Some yarns need a shorter needle stroke. On our warp tying machine a stop, turned by a finger knob, should shorten it by up to 2.7 mm, without steps.

The stop is soldered on the knob's spigot, 8.96 mm across and 4 mm long, and turns with it. The knob itself turns on a fixed 4.96 mm pin. A spring presses its end face, 12 mm across, against the side plate with about 20 N. A steel tab on the needle lever comes down over the spigot. At full stroke its underside ends 6.8 mm above the axis, and the stop must then be clear of it. At the shortest stroke the stop has to hold the tab 2.4 mm higher, which makes 2.7 mm at the needle.

The tab lands up to 600 times a minute, with about 5 N of spring force behind it. These blows must not turn the stop, whatever the setting. Parts are lightly oiled and linty. Yearly quantity is 300.

A round disc with its bore off centre gives a stepless stop in one flat piece. It is laser cut from 4 mm C45, the length of the spigot, and the 9 mm bore is reamed.

The disc is 15.5 mm across and the bore is 1.4 mm off centre. Turned down, its top is 7.75 - 1.4 = 6.35 mm above the axis, so the tab passes with about 0.4 mm to spare. Turned up, it reaches 9.15 mm and stops the tab 2.4 mm early.

The small offset also helps to lock it. The tab's force can act at most 1.4 mm beside the axis. With friction of 0.15, the rim resists at 0.15 x 7.75 = 1.16 mm and the pin at 0.15 x 2.5 = 0.37 mm, together 1.53 mm. So at that friction the blow can't turn the stop, even without friction at the knob's end faces.

Below a friction of about 0.14 it no longer locks by itself. Oiled steel can fall to 0.1, where rim and pin resist at only 1.03 mm, and the knob's end face must hold the other 0.37 mm. Pressed with 20 N at a mean radius of 4.25 mm, it holds 0.1 x 20 x 4.25 = 8.5 N mm, enough for 8.5 / 0.37 = 23 N at the tab. That covers the 5 N of spring force, but a blow can peak higher. So it isn't yet shown that an oiled stop stays put at every setting. Before the series is made, run one oiled, with its offset sideways, at 600 blows a minute; if it creeps, the knob needs a stronger spring.

At its thinnest, 1.85 mm of metal remains round the bore.

The part in build123d (millimetres):

```python
"""Needle stop."""

from functools import cache
from build123d import *

NEEDLE_STOP_T = 4
NEEDLE_STOP_D, NEEDLE_STOP_THROW = 15.5, 1.4  # an eccentric that locks itself at a friction of 0.14 or more
X, Y, Z = (1, 0, 0), (0, 1, 0), (0, 0, 1)


def disc(d, place=(0, 0)):
    with BuildSketch() as sketch:
        with Locations(place):
            Circle(d / 2)
    return sketch.sketch


def pad(profile, axis, start, end, mode=Mode.ADD):
    """Extrudes a sketch along an axis; its figures are (y, z) along X, (x, z) along Y and (x, y) along Z."""
    plane = {X: Plane.YZ.offset(start), Y: Plane.XZ.offset(-start), Z: Plane.XY.offset(start)}[axis]
    extrude(plane * profile, amount=end - start, dir=axis, mode=mode)


def bosses(d, places, axis, start, end, mode=Mode.ADD):
    with BuildSketch() as sketch:
        with Locations(*[tuple(place[:2]) for place in places]):
            Circle(d / 2)
    pad(sketch.sketch, axis, start, end, mode)


def holes(d, places, axis=X, start=-300, end=300):
    bosses(d, places, axis, start, end, Mode.SUBTRACT)


O = [(0, 0)]


@cache
def make_needle_stop():
    """Turned up, it meets the lifting tab and shortens the stroke of the sprung needle levers by up to 2.7. Its small throw helps it to withstand the tab's blow."""
    with BuildPart() as stop:
        pad(disc(NEEDLE_STOP_D, (0, -NEEDLE_STOP_THROW)), X, 0, NEEDLE_STOP_T)
        holes(9, O)
    return stop.part


result = make_needle_stop()
```
